- Frame of a child's prosthetic hand: carries two servos, a swinging thumb and a finger block.
- Datum: middle of its base; x toward the thumb, y to the back, z to the fingertips.
- Servos: 31.5 x 9.5 x 32.7 mm, output 7 mm from one edge. Thumb's: output up, axis at x 8.75, y -6.25, top at z 40.2; its ears are snipped off, and its lead runs down the front and is laced to the palm beside the thumb's lug. Fingers': output toward +x, axis at y 6.25, z 55.4, top at x 22.2, with two screw ears. Its lead has slack to stow.
- Thumb's lower lug: z 4.3 to 7, on a pressed pin.
- Finger yoke: inner face at x -17, on a 2.5 x 12 mm dowel; back face 6.15 mm behind its axis; works to 10 degrees back.
- Wrist: 17.4 mm socket, floor at z -12, flat at y -7.5; 2.9 mm screws from below at x ±4.25, M2 cross screw at z -3.9.
- 30 N pushes the open fingers back, 57 mm from their axis; the dowel takes 140 N.
- 20 a year.

Two servo seats, two pivots and a neck have to stand true to each other, so they belong in one piece. Powder-printed PA12 allows that without tooling. The palm is printed on its back, with neck and post in the layers, and the pivot holes are reamed from a jig that sits in the servo seats.

A 3 mm wall separates the servos, and the body is 22 mm deep. The front pocket is plain, for bonding; a 6 mm hole behind it lets a drift push the servo out.

The dowel is pressed 4.8 mm into a post and stops on a shoulder, with a 1.5 mm vent for driving it out. Behind the yoke a buttress stops the fingers at 12 degrees. At a lever of 13.5 mm it takes 30 x 56.8 / 13.5 = 126 N.

A pocket in the back saves weight and stows the lead under a 3 mm bar. A 9 x 13 mm gusset fills its corner on the buttress's side, where the push runs down into the neck. The neck is 17 mm round and 12 mm long, with a flat.

The part in build123d (millimetres):

```python
"""Palm."""

import math
from build123d import *

SEAT_PLAY = 0.2  # a side, where a printed seat takes a bought part
LEAD_IN = 0.4
SERVO_W, SERVO_T, SERVO_H = 31.5, 9.5, 32.7
SERVO_AXIS = 7  # from the nearer edge
SERVO_CORNER = 1
SERVO_MID = SERVO_AXIS - SERVO_W / 2
EAR_W = 8
EAR_L = 5.5
EAR_Y = -0.75  # the ear's seating face
EAR_OUT, EAR_DOWN = 3.2, 6.3  # ear holes: out from the case, down from its top
EAR_HOLES = [(SERVO_AXIS - SERVO_W - EAR_OUT, -EAR_DOWN), (SERVO_MID, -SERVO_H - EAR_OUT)]
TAPPING_PILOT, NECK_PILOT = 1.75, 2.3  # these screws form their own thread in the nylon
TAPPING_DEPTH = 7
NECK_PILOT_DEPTH = 8.5
INSERT_D, INSERT_L = 3, 3  # heat-set insert M2
PIN_HOLE = 2.3
KNUCKLE_HOLE, KNUCKLE_SEAT_L, KNUCKLE_VENT = 2.45, 4.8, 1.5  # it stops on a shoulder; a drift through the vent takes it out
WRIST_W = 47
WRIST_D = 22
SEAM = 0.3
WALL, ROOF = 2, 2.5
CROSS_SCREW_DOWN = 3.4
PALM_GAP = 0.5
PALM_ROWS = [(0, 31.8, 20), (9, 36.6, 21.2), (18, 40.8, 22), (28, 44.2, 22), (38, 46, 22), (49, 46.4, 22)]  # height, width, depth
PALM_CORNER, PALM_BASE_EDGE, PALM_EDGE = 9, 1.2, 0.6
SHOULDER_TOP, SHOULDER_END, SHOULDER_BEVEL = 51.3, 3, 3
NECK_D = 17
NECK_L, NECK_FLAT = 12, 7.5
NECK_SCREW_X = (-4.25, 4.25)
MID_WALL = 3  # between the two servos
LEDGE = 3.8
LUG_RELIEF_X, LUG_RELIEF_ANGLE = 12.5, 15  # from here the back of the lug's recess falls away, so that the lug can't pry on its pin
LAND_Y, LAND_H = -4.5, 9
LAND_HOLE_D, LAND_HOLE_PITCH = 2.2, 38
LAND_HOLE_DEPTHS = (5, 7)  # blind, and through to the finger servo
BACK_POCKET_AT, BACK_POCKET = (-2, 16), (25, 24, 4)  # width, height, corner
GUSSET_W, GUSSET_H = 9, 13  # fills its lower corner on the little finger's side, where a push on the fingers goes down into the neck
LEAD_BAR_Y, LEAD_BAR_H = 8.5, 3  # the bar across it, under which the finger servo's lead is threaded
DRIFT_AT, DRIFT_D = (-9, 22.5), 6  # a drift through this hole pushes a spent thumb servo off its bond
SHOULDER_POCKET_AT, SHOULDER_POCKET = (-4.5, 45.8), (11, 7, 2)  # width, height, corner
THUMB_SERVO_LOW = 7.5
THUMB_AXIS = Vector(-SERVO_MID, -(MID_WALL + SERVO_T) / 2, THUMB_SERVO_LOW + SERVO_H)
FINGER_AXIS = Vector(22.2, (MID_WALL + SERVO_T) / 2, 55.4)
POST_X, POST_W, POST_R = -16.5, 8.5, 3
STOP_FLEX, STOP_ROOT_R = -12, 2.5  # back stop behind the fingers' crossbar, 2 degrees past their range
STOP_SIDE = [(0.5, -24), (15, -2), (15, 7), (13, 14)]  # its back: y and z from the fingers' axis
STOP_REAR = [(-21.5, -24), (-13, -24), (-13, 3), (-17.5, 7.5), (-17.5, 14), (-23.5, 14), (-25.5, 7), (-21.5, -1)]  # x, and z from the axis
STOP_LAND, STOP_RELIEF = 12.5, [(3.8, -0.5), (6.6, 10), (6.6, 12)]  # on the fingers: it bears from this height up, and stands clear of the cheek below
EYE_AT, EYE_WAY, EYE_D = Vector(0, -7, 5.3), Vector(-1, 2, 0).normalized(), 2  # lacing eye, from the side wall of the lug's recess into the back pocket
EYE_L = (MID_WALL / 2 - EYE_AT.Y) / EYE_WAY.Y
FINGER_D = 12
BAR_LOW = 10.5
BAR_D = 12.3
ROOT_Z = 19.5
FORWARD = (0, -1, 0)
BACKWARD = (0, 1, 0)
UP = (0, 0, 1)
OUTWARD = (1, 0, 0)


def block(x0, x1, y0, y1, z0, z1):
    return Solid.make_box(x1 - x0, y1 - y0, z1 - z0, Plane((x0, y0, z0)))


def hole(at, along, d, depth, lead_in=LEAD_IN):
    """The room of a hole that starts at a face, with a chamfered mouth."""
    r = d / 2
    with BuildPart() as room:
        with BuildSketch(Plane.XZ):
            Polygon((0, -0.1), (r + lead_in + 0.1, -0.1), (r, lead_in), (r, depth), (0, depth), align=None)
        revolve(axis=Axis.Z)
    return Plane(at, z_dir=along) * room.part


def sharp_edges(part):
    """The edges at which two faces meet in a convex corner."""
    found, rims = [], [(face, set(face.edges())) for face in part.faces()]
    for edge in part.edges():
        faces = [face for face, rim in rims if edge in rim]
        if len(faces) == 2:
            one, other = (f.normal_at(edge @ 0.5) for f in faces)
            if one.get_angle(other) > 30 and not part.is_inside(edge @ 0.5 + (one - other).normalized() * 0.05):
                found.append(edge)
    return ShapeList(found)


FINGER_SERVO = Plane(FINGER_AXIS, x_dir=(0, 0, 1), z_dir=(1, 0, 0)).location


def on(frame, x, y, z):
    return (frame * Location((x, y, z))).position


EAR_SEATS = [on(FINGER_SERVO, x, EAR_Y, z) for x, z in EAR_HOLES]
CROSS_SCREW_Z = -PALM_GAP - CROSS_SCREW_DOWN


def back_stop():
    """The buttress on the palm's back that takes a push on the open fingers off the servo's gears. It bears flat on the crossbar, far from the pin"""
    axis, shoulder = Plane.YZ.shift_origin((0, FINGER_AXIS.Y, FINGER_AXIS.Z)), SHOULDER_TOP - FINGER_AXIS.Z
    face = [tuple(Vector(corner).rotate(Axis.Z, STOP_FLEX))[:2] for corner in (*STOP_RELIEF, (BAR_D / 2, STOP_LAND), (BAR_D / 2, ROOT_Z))]
    with BuildPart() as stop:
        with BuildSketch(axis) as side:
            Polygon((-WALL, STOP_SIDE[0][1]), *STOP_SIDE, (-WALL, STOP_SIDE[-1][1]), align=None)
            fillet(side.vertices().sort_by(Axis.X)[-3:], POST_R)
        extrude(amount=-WRIST_W)
        with BuildSketch(Plane.XZ.shift_origin((0, 0, FINGER_AXIS.Z))) as rear:
            Polygon(*STOP_REAR, align=None)
            fillet(rear.vertices().filter_by_position(Axis.Y, -BAR_LOW, BAR_LOW), 2 * POST_R)
        extrude(amount=-WRIST_D, mode=Mode.INTERSECT)
        fillet(sharp_edges(stop.part).filter_by_position(Axis.Y, FINGER_AXIS.Y, WRIST_D).filter_by(Axis.X, reverse=True), PALM_EDGE)
        with BuildSketch(axis.offset(POST_X)) as room:  # room for the cheek, and the land
            Polygon((-POST_W, shoulder), (face[0][0], shoulder), *face, (-POST_W, face[-1][1]), align=None)
            fillet(room.vertices().sort_by_distance((face[0][0], shoulder, 0))[0], STOP_ROOT_R)
        extrude(amount=-FINGER_D, mode=Mode.SUBTRACT)
    return stop.part


top, width, depth = PALM_ROWS[-1]
pivot, front, back = Vector(THUMB_AXIS.X, THUMB_AXIS.Y, 0), -depth, depth
post_face, post_top = Vector(POST_X, FINGER_AXIS.Y, FINGER_AXIS.Z), FINGER_AXIS.Z + SERVO_AXIS
seat_x, seat_z = FINGER_AXIS.X - SERVO_H - SEAT_PLAY, post_top - SERVO_W - SEAT_PLAY
pocket, rail_top, land_z = SERVO_W / 2 + SEAT_PLAY, THUMB_AXIS.Z - SEAT_PLAY, THUMB_AXIS.Z - EAR_DOWN
with BuildPart() as palm:
    for z, wide, deep in PALM_ROWS:
        with BuildSketch(Plane.XY.offset(z)):
            RectangleRounded(wide, deep, PALM_CORNER)
    loft()
    fillet(palm.faces().sort_by(Axis.Z)[0].edges(), PALM_BASE_EDGE)
    with BuildSketch(Plane.XY.offset(top)):  # the shoulder's bevelled top
        RectangleRounded(width, depth, PALM_CORNER)
    with BuildSketch(Plane.XY.offset(SHOULDER_TOP)):
        with Locations((0, SHOULDER_BEVEL / 2 - SEAM)):
            RectangleRounded(width - 4 * SEAM, depth - SHOULDER_BEVEL - 2 * SEAM, PALM_CORNER - 1)
    loft(ruled=True)
    with BuildSketch():  # the neck, with a flat for the cross screw
        Circle(NECK_D / 2)
        split(bisect_by=Plane.XZ.offset(NECK_FLAT), keep=Keep.BOTTOM)
    extrude(amount=-NECK_L)
    chamfer(palm.faces().sort_by(Axis.Z)[0].edges(), 1.5 * LEAD_IN)
    for x in NECK_SCREW_X:
        add(hole((x, 0, -NECK_L), UP, NECK_PILOT, NECK_PILOT_DEPTH, 0.2), mode=Mode.SUBTRACT)

    # Front: the thumb servo's pocket, room for both arms of the yoke, and the lands of the trimmed ears
    with BuildSketch(Plane.XZ.offset(MID_WALL / 2)) as servo_seat:
        with Locations((0, THUMB_SERVO_LOW)):
            Rectangle(2 * pocket, SERVO_H + SEAT_PLAY, align=(Align.CENTER, Align.MIN))
        fillet(servo_seat.vertices().sort_by_distance((-pocket, 0, 0))[0], SERVO_CORNER)  # the root of its side wall
    extrude(amount=depth, mode=Mode.SUBTRACT)
    with BuildSketch(Plane.XZ.offset(depth / 2)):
        with Locations((0, THUMB_SERVO_LOW + (SERVO_H + SEAT_PLAY) / 2)):
            Rectangle(2 * (pocket + LEAD_IN), SERVO_H + SEAT_PLAY + 2 * LEAD_IN)
    extrude(amount=-2 * LEAD_IN, taper=45, mode=Mode.SUBTRACT)
    add(block(SHOULDER_END, width, front, back, rail_top, post_top), mode=Mode.SUBTRACT)
    add(block(0, width, front, 0, LEDGE, THUMB_SERVO_LOW), mode=Mode.SUBTRACT)
    add(block(-width, width, front, LAND_Y, land_z - LAND_H / 2, land_z + LAND_H / 2), mode=Mode.SUBTRACT)

    # Back: the finger servo's seat, and the post that carries the fingers' pivot
    add(block(seat_x, width, MID_WALL / 2, back, seat_z, post_top), mode=Mode.SUBTRACT)
    with BuildSketch(Plane.YZ.offset(POST_X)) as post:
        with Locations((FINGER_AXIS.Y, post_top)):
            Rectangle(POST_W, post_top - top, align=(Align.CENTER, Align.MAX))
        fillet(post.vertices().group_by(Axis.Y)[-1], POST_R)
    extrude(amount=seat_x - POST_X)

    # Rounded edges of the post, the shoulder and the ledge
    fillet(sharp_edges(palm.part).filter_by_position(Axis.Z, SHOULDER_TOP + 1, post_top + 1), PALM_EDGE)
    fillet(sharp_edges(palm.part).filter_by_position(Axis.X, SHOULDER_END - 0.1, SHOULDER_END + 0.1).filter_by_position(Axis.Z, rail_top + 2, top + 2).sort_by(Axis.Y)[:2], 2 * PALM_EDGE)
    fillet(sharp_edges(palm.part).filter_by_position(Axis.Z, LEDGE - 0.1, LEDGE + 0.1).filter_by(GeomType.BSPLINE), PALM_EDGE)

    with BuildSketch(Plane.XY.offset(LEDGE)):  # relief behind the thumb's lug
        Polygon((LUG_RELIEF_X, 0), (width, 0), (width, (width - LUG_RELIEF_X) * math.tan(math.radians(LUG_RELIEF_ANGLE))), align=None)
    extrude(amount=THUMB_SERVO_LOW - LEDGE, mode=Mode.SUBTRACT)
    add(back_stop())
    for side, deep in zip((-1, 1), LAND_HOLE_DEPTHS):
        add(hole((side * LAND_HOLE_PITCH / 2, LAND_Y, land_z), BACKWARD, LAND_HOLE_D, deep, 0.1), mode=Mode.SUBTRACT)
    ear, edge = EAR_W / 2 + SEAT_PLAY, SERVO_AXIS - SERVO_W
    add(FINGER_SERVO * block(edge - EAR_L - SEAT_PLAY, edge, -depth, EAR_Y, -EAR_DOWN - ear, SERVO_AXIS), mode=Mode.SUBTRACT)
    add(FINGER_SERVO * block(SERVO_MID - ear, SERVO_MID + ear, -depth, EAR_Y, -SERVO_H - EAR_L - SEAT_PLAY, -SERVO_H), mode=Mode.SUBTRACT)
    for seat in EAR_SEATS:
        add(hole(seat, FORWARD, TAPPING_PILOT, TAPPING_DEPTH, 0.2), mode=Mode.SUBTRACT)
    with BuildPart(mode=Mode.SUBTRACT):  # a pocket that saves weight and stows the lead's slack, with a bar across it
        with BuildSketch(Plane.XZ.offset(-MID_WALL / 2)) as outline:
            with Locations(BACK_POCKET_AT):
                Rectangle(*BACK_POCKET[:2])
            with Locations(outline.vertices().sort_by_distance((-pocket, 0, 0))[0]):
                Polygon((0, 0), (GUSSET_W, 0), (0, GUSSET_H), align=None, mode=Mode.SUBTRACT)
            fillet(outline.vertices(), BACK_POCKET[2])
        extrude(amount=-depth)
        with BuildSketch(Plane.YZ):
            with Locations((LEAD_BAR_Y, BACK_POCKET_AT[1])):
                RectangleRounded(PALM_CORNER, LEAD_BAR_H, 1, align=(Align.MIN, Align.CENTER))
        extrude(amount=width, both=True, mode=Mode.SUBTRACT)
    add(hole((DRIFT_AT[0], MID_WALL / 2, DRIFT_AT[1]), FORWARD, DRIFT_D, MID_WALL + 1), mode=Mode.SUBTRACT)
    with BuildSketch(Plane.XZ.offset(-MID_WALL / 2)):  # the shoulder is hollow in front of the finger servo
        with Locations(SHOULDER_POCKET_AT):
            RectangleRounded(*SHOULDER_POCKET)
    extrude(amount=(depth + MID_WALL) / 2 - ROOF, mode=Mode.SUBTRACT)
    add(Solid.make_cylinder(EYE_D / 2, EYE_L + 2 * EYE_D, Plane(EYE_AT - EYE_WAY * EYE_D, z_dir=EYE_WAY)), mode=Mode.SUBTRACT)

    # Pivots, and the insert for the cross screw
    add(hole(pivot, UP, PIN_HOLE, LEDGE + 1, 0.2), mode=Mode.SUBTRACT)
    add(hole(post_face, OUTWARD, KNUCKLE_HOLE, KNUCKLE_SEAT_L, 0.2), mode=Mode.SUBTRACT)
    add(hole(post_face, OUTWARD, KNUCKLE_VENT, seat_x - POST_X + 1), mode=Mode.SUBTRACT)
    add(hole((0, -NECK_FLAT, CROSS_SCREW_Z), BACKWARD, INSERT_D, 2 * INSERT_L, 0.2), mode=Mode.SUBTRACT)

result = palm.part
```
